- Turns a small camera from a servo through a wire link. One sits on each shaft, so a craft has two: 200,000 a year.
- Datum (mm): shaft axis; x outward along it, shaft end at x 0.
- Shaft: Ø3.6 with a flat 1.4 from the axis; Ø1.1 screw pilot in its end. Fixed parts come up to x −2.1.
- Link: Ø0.9 steel wire, its eye 5 from the axis, directly opposite the flat. At the eye the wire is straight for 1.2, between bends of R1.35.
- Motion: 90°, the lever to the link never under 3.5.
- Load: up to 15 mN m, either way, without noticeable play.
- Spring: a torsion spring on the camera's shaft always turns it one way, with 0.7 to 1.4 mN m.

At 15 mN m the link pulls with 15/3.5 = 4.3 N on a thin wire that turns in its hole at every tilt. Acetal slides well on steel without grease, and moulding gives the shaped bore at no extra work.

The arm is 1.2 mm thick, the same as the wire's straight length, so the bends keep the link from wandering sideways. The eye is 1.0 mm for the 0.9 mm wire, chamfered on both faces to let the bends through. That leaves 0.9 mm of bearing length and a pressure of about 5 MPa. The wire's 0.1 mm of play in each of the two eyes would let the camera rock by 0.2/3.5 = 0.057 rad, about 3°. The spring on the camera's shaft keeps the wire against one side of both holes, but a load against it of more than its 0.7 to 1.4 mN m crosses the gap. So the part as drawn misses the need for no noticeable play up to 15 mN m either way. A spring that held 15 mN m would leave the servo nothing to tilt with, so the eye must be closer: 0.92 mm, with chamfers 0.4 mm deep so that the bends still pass. That leaves 2 × 0.02/3.5 = 0.011 rad, about 0.7°, and at full load 4.3/(0.9 × 0.4) = 12 MPa, still far below acetal's yield of some 60 MPa.

The hub is 5.8 mm across and 3 mm long. Its blind bore is 0.08 mm tighter than the shaft, also across the flat, so there is no play to add to the link's. Some 1.1 mm of wall around the bore carries the press fit. A 1.6 mm hole through the end lets a screw hold the crank on.

The part in build123d (millimetres):

```python
"""Crank. The shaft's axis is x; its end lies at x 10 here, which is x 0 in the brief."""

import math
from build123d import *

DRAFT = 1.0
CLEAR_D = 1.6
BOSS_D = 3.2
PIVOT_D = 3.6
PIVOT_FLAT = 1.4
CRANK_R, CRANK_ANGLE, CRANK_X0, CRANK_X1, CRANK_T, CRANK_HUB_D = 5, 45, 8.2, 11.2, 1.2, 5.8
CRANK_PRESS = 0.08  # a crank is so much tighter than its shaft and flat
LINK_HOLE_D = 1
LINK_CHAMFER = 0.15
SHAFT_END_X = CRANK_X1 - CRANK_T
UP = (Align.CENTER, Align.CENTER, Align.MIN)


def lean(height, angle=DRAFT):
    """How far a drafted wall steps back over its height."""
    return abs(height) * math.tan(math.radians(angle))


def polar(r, angle, centre=(0, 0)):
    return centre[0] + r * math.cos(math.radians(angle)), centre[1] + r * math.sin(math.radians(angle))


def pins(points, mouth_z, end_z, d, lead_in=0.0, draft=0.0):
    """Round pins and plain holes, with a chamfer at the mouth."""
    depth = abs(end_z - mouth_z)
    with BuildPart() as part:
        with Locations(*[Plane((x, y, mouth_z), z_dir=(0, 0, end_z - mouth_z)).location for x, y in points]):
            if draft:
                Cone(d / 2 + lean(depth / 2, draft), d / 2 - lean(depth / 2, draft), depth, align=UP)
            else:
                Cylinder(d / 2, depth, align=UP)
            if lead_in:
                Cone(d / 2 + lead_in, d / 2, lead_in, align=UP)
    return part.part


def side_plane(x):
    return Plane.YZ.offset(x)


def keyed(play=0.0):
    """A shaft's section, with the flat that faces away from the crank's arm."""
    with BuildSketch() as section:
        Circle(PIVOT_D / 2 + play)
        with Locations(Rotation(0, 0, CRANK_ANGLE)), Locations((-PIVOT_FLAT - play, 0)):
            Rectangle(PIVOT_D, PIVOT_D, align=(Align.MAX, Align.CENTER), mode=Mode.SUBTRACT)
    return section.sketch


CRANK_PIN = polar(CRANK_R, CRANK_ANGLE)

with BuildPart() as crank:
    with BuildSketch(side_plane(CRANK_X0)):
        Circle(CRANK_HUB_D / 2)
    extrude(amount=CRANK_X1 - CRANK_X0)
    with BuildSketch(side_plane(CRANK_X1)), Locations(Location(polar(CRANK_R / 2, CRANK_ANGLE), CRANK_ANGLE)):
        SlotCenterToCenter(CRANK_R, BOSS_D)
    extrude(amount=-CRANK_T)
    with BuildSketch(side_plane(CRANK_X0)):
        add(keyed(-CRANK_PRESS / 2))
    extrude(amount=SHAFT_END_X - CRANK_X0, mode=Mode.SUBTRACT)
    with Locations(Plane.YZ.location):
        add(pins([(0, 0)], SHAFT_END_X, CRANK_X1, CLEAR_D), mode=Mode.SUBTRACT)
        for mouth_x in (SHAFT_END_X, CRANK_X1):  # the chamfers let the link's bends pass
            add(pins([CRANK_PIN], mouth_x, CRANK_X1 - CRANK_T / 2, LINK_HOLE_D, LINK_CHAMFER), mode=Mode.SUBTRACT)

result = crank.part
```
